- Job: stand one end of a flat strip heater off a cabinet's panel, and earth it where it is bolted tight.
- Datum: the axis of the 6.35 mm bolt that holds the strip's end tab.
- The tab is flat below. It reaches 11.2 mm outward from the bolt and 14.8 mm inward.
- The panel screw, M8 or 5/16 in, is 22.3 mm outward from the bolt and is driven from the front.
- The heater's fins hang 12.4 mm below the tab's underside and must clear the panel by 10 mm. Its terminals rise 23.9 mm above the underside and must stay within 55 mm of the panel.
- Under the tab's support sit fasteners up to 12.8 mm across.
- Width: at most 55 mm.
- Load: 270 N along the strip as it grows, 360 N at worst. The tab runs near 115 °C.
- 20,000 a year.

The fins and terminals allow a seat between 22.4 and 31.1 mm off the panel. I take 26 mm, which leaves the fins 13.6 mm clear.

A plain Z does the job: the seat turns inward under the tab, and the foot turns outward so that a driver reaches its screw. It is stamped from 1.5 mm stainless steel 304, 47 mm wide, with inside bend radii of 1.5 mm. The outsides of the bends are rounded to 3 mm about the same centres, so the metal stays 1.5 mm thick all the way round. Sharp inside corners would leave 0.88 mm there, and the stresses below would not hold.

The riser is 24.5 mm between the mid-planes of seat and foot. With both ends held, 270 N bends it with 270 × 24.5 / 2 = 3,310 N mm. Its section modulus is 47 × 1.5² / 6 = 17.6 mm³, so the stress is about 190 MPa. That is under the 205 MPa at which 304 yields cold, but above the 170 MPa or so at 100 °C. At 360 N it is about 250 MPa. The riser may take a small set.

The holes are 6.8 mm for the bolt and 8.7 mm for the panel screw, which clears either size.

CAD program (CadQuery, mm):

```python
"""Bracket."""

import cadquery as cq

BRACKET_W, BRACKET_T, BRACKET_R = 47, 1.5, 1.5
SEAT_Z, SEAT_IN, RISER_OUT, FOOT_OUT = 26, 13, 12.5, 31.8
MOUNT_D, MOUNT_OUT = 8.7, 22.3  # for 5/16 in or M8 panel screws, 327 apart
BOLT_HOLE = 6.8

t = BRACKET_T
knees = (cq.selectors.NearestToPointSelector((0, t - RISER_OUT, 0))
         + cq.selectors.NearestToPointSelector((0, -RISER_OUT, SEAT_Z)))
hollows = (cq.selectors.NearestToPointSelector((0, -RISER_OUT, t))
           + cq.selectors.NearestToPointSelector((0, t - RISER_OUT, SEAT_Z - t)))
bracket = (
    cq.Workplane("YZ")
    .polyline([(-FOOT_OUT, 0), (t - RISER_OUT, 0), (t - RISER_OUT, SEAT_Z - t), (SEAT_IN, SEAT_Z - t),
               (SEAT_IN, SEAT_Z), (-RISER_OUT, SEAT_Z), (-RISER_OUT, t), (-FOOT_OUT, t)])
    .close()
    .extrude(BRACKET_W / 2, both=True)
    .edges(knees)
    .fillet(BRACKET_R + t)
    .edges(hollows)
    .fillet(BRACKET_R)
    .faces(">Z").workplane(origin=(0, 0, 0))
    .hole(BOLT_HOLE)
    .faces(">Z").workplane(origin=(0, -MOUNT_OUT, 0))
    .hole(MOUNT_D)
)

result = bracket
```
